An underwater thruster is held at two points. This piece is the forward one, between the thruster's domed cap and the vehicle's mount. All distances are from the thruster's axis.

- On the cap, a flat 15.6 mm wide lies 19.5 mm out. An M5 stud, fixed in it, stands 13 mm proud.
- The round motor housing, 21 mm in radius, begins only 6 mm to one side of the stud's centre line.
- The mount's face lies 50 mm out. An M5 screw comes through it and enters by 6 mm.
- Undoing that screw must not loosen the piece on its stud.
- The full thrust of 21.7 N may act across it.
- Salt water. Four a year.

The two faces fix the length at 50 − 19.5 = 30.5 mm. Between them a plain round post does the job, turned from 18 mm aluminium rod and anodised against salt water.

A full 18 mm end would not fit the cap: it would overhang the flat and strike the motor housing. The first 2.5 mm is therefore necked to 11 mm, a radius of 5.5 mm where 6 mm is free. At 22 mm from the axis the neck is past the housing, and a cone widens to the full diameter.

With all the thrust across the far end, the neck sees 21.7 × 30.5 = 662 N mm. On a modulus of 125 mm³ that is 5 MPa.

The post is drilled through and tapped M5 from both ends, for stud and mount screw. An M3 hole in its side, 9 mm from the cap, takes a screw that bears on the stud and locks the post.

CAD program (CadQuery, mm):

```python
"""Nose stalk. Tapped M5 at both ends; a screw in its side locks it on the nose cap's stud.
z = 0 lies on the cap's flat, 19.5 from the thruster's axis, and z runs out to the mount."""

import cadquery as cq

MOUNT_X = 50
NOSE_FLAT = 19.5
STALK_D = 18
STALK_NECK = 11
STALK_SCREW_Z = 9

STALK_L = MOUNT_X - NOSE_FLAT
STALK_OUTSIDE = [(STALK_NECK / 2, 0), (STALK_NECK / 2, 2.5), (STALK_D / 2, 6), (STALK_D / 2, STALK_L)]

# Half section in (radius, z), to be revolved about z.
stalk = (
    cq.Workplane("XZ")
    .polyline([(2.5, 0), *STALK_OUTSIDE, (2.5, STALK_L)])
    .close()
    .revolve(360, (0, 0, 0), (0, 1, 0))
)
screw_hole = cq.Workplane("YZ", origin=(0, 0, STALK_SCREW_Z)).circle(3 / 2).extrude(STALK_D)

result = stalk.cut(screw_hole)
```
